Two pump stages sit on either side of this plate, which parts them, bears both rotors and passes gas and oil. Datum: shaft axis on the first stage's face; x right, y up, z towards the second stage, mm.
- Both stage bores are 52 across, centred at (0,−5); rotor ends run against both faces.
- Journals of 16.96 enter 7 deep from the first side and 8.4 from the second.
- The first stage delivers at x −18 to −8, the second draws at x 8 to 18, both up to y 26.5.
- M6 screws pass at (±34,4), (±32,−21), (±34,−9); ballast air at (−28,23).
- The neighbours' outline is 85 x 66, with a flat top at y 29.
- Oil surrounds the stack. Both journals need it. A 3 mm pocket in the second journal, at z 11.5, must carry oil on to that rotor's vane slot, with no passage open at rest.
- 20,000 yearly.

Sintered steel gives the outline and the ports in one pressing; the faces and the 17 mm bore are then ground. At 16 mm thick the plate holds both journals, 7 and 8.4 mm, end to end.

Gas crosses through a slot 36 mm wide and 3 mm high, from y 23.5 to 26.5. It passes 2.5 mm above the tops of the stage bores, so it never cuts the line where the rotors seal.

Two 3 mm holes bring oil from the left edge, one to each journal, at z 3.7 and 11.5. At y −2.5 they pass between two screw holes with 1.7 mm of metal on either side.

A groove 3 mm wide and 6 mm deep at the top of the bore leads to the second rotor's slot. It lies more than 90 degrees from the oil hole, so the journal's pocket meets one, then the other, never both. Chamfers of 0.5 mm clear the radius at each journal's root.

The model, in CadQuery:

```python
"""Middle plate."""

import cadquery as cq

BALLAST_X = -28
BLEED = (BALLAST_X, 23)
BLEED_D = 3
STACK = [16, 30, 16, 14, 12]  # drive plate, first stator, middle plate, second stator, end plate
PLATE_TOP, PLATE_X = 29, 41  # the flat top is level with the neighbours'
PLATE = [(12, -37), (37, -26), (PLATE_X, -12), (PLATE_X, 8), (44, 14), (44, PLATE_TOP), (-35, PLATE_TOP), (-PLATE_X, 10), (-PLATE_X, -12), (-37, -26), (-12, -37)]
JOURNAL = 17
BOLTS, TIES = [(-34, 4), (34, 4), (32, -21), (-32, -21)], [(-34, -9), (34, -9)]
PORT_TO = 18
CROSSOVER = (23.5, 26.5)
BORE_CHAMFER = 0.5
FEED_Y, FEED_ZS, FEED_D = -2.5, (3.7, 11.5), 3  # oil holes from the sump to the two journals in the middle plate
OILWAY_L = 6


plate = cq.Workplane("XY").polyline(PLATE).close().extrude(STACK[2]).edges("|Z").fillet(4)

# The bore is chamfered on the faces that a rotor runs against
plate = (
    plate.faces(">Z").workplane(origin=(0, 0, 0)).hole(JOURNAL)
    .edges(cq.selectors.RadiusNthSelector(-1)).chamfer(BORE_CHAMFER)
)

plate = (
    plate.faces(">Z").workplane(origin=(0, 0, 0)).pushPoints(BOLTS + TIES).hole(6.6)
    .faces(">Z").workplane(origin=(0, 0, 0)).pushPoints([BLEED]).hole(BLEED_D + 1)
)

# leads over the sealing line
crossover = (
    cq.Workplane("XY", origin=(0, sum(CROSSOVER) / 2, -1))
    .rect(2 * PORT_TO, CROSSOVER[1] - CROSSOVER[0])
    .extrude(2 * STACK[2])
    .edges("|Z").fillet(1.4)
)

# oilway to the second rotor's slot
oilway_end = JOURNAL / 2 + 0.5
oilway = (
    cq.Workplane("XY", origin=(0, oilway_end / 2, STACK[2] - OILWAY_L))
    .slot2D(oilway_end + FEED_D, FEED_D, 90)
    .extrude(2 * OILWAY_L)
)

feeds = (
    cq.Workplane("YZ", origin=(-PLATE_X, 0, 0))
    .pushPoints([(FEED_Y, z) for z in FEED_ZS])
    .circle(FEED_D / 2)
    .extrude(PLATE_X)
)

result = plate.cut(crossover).cut(oilway).cut(feeds)
```
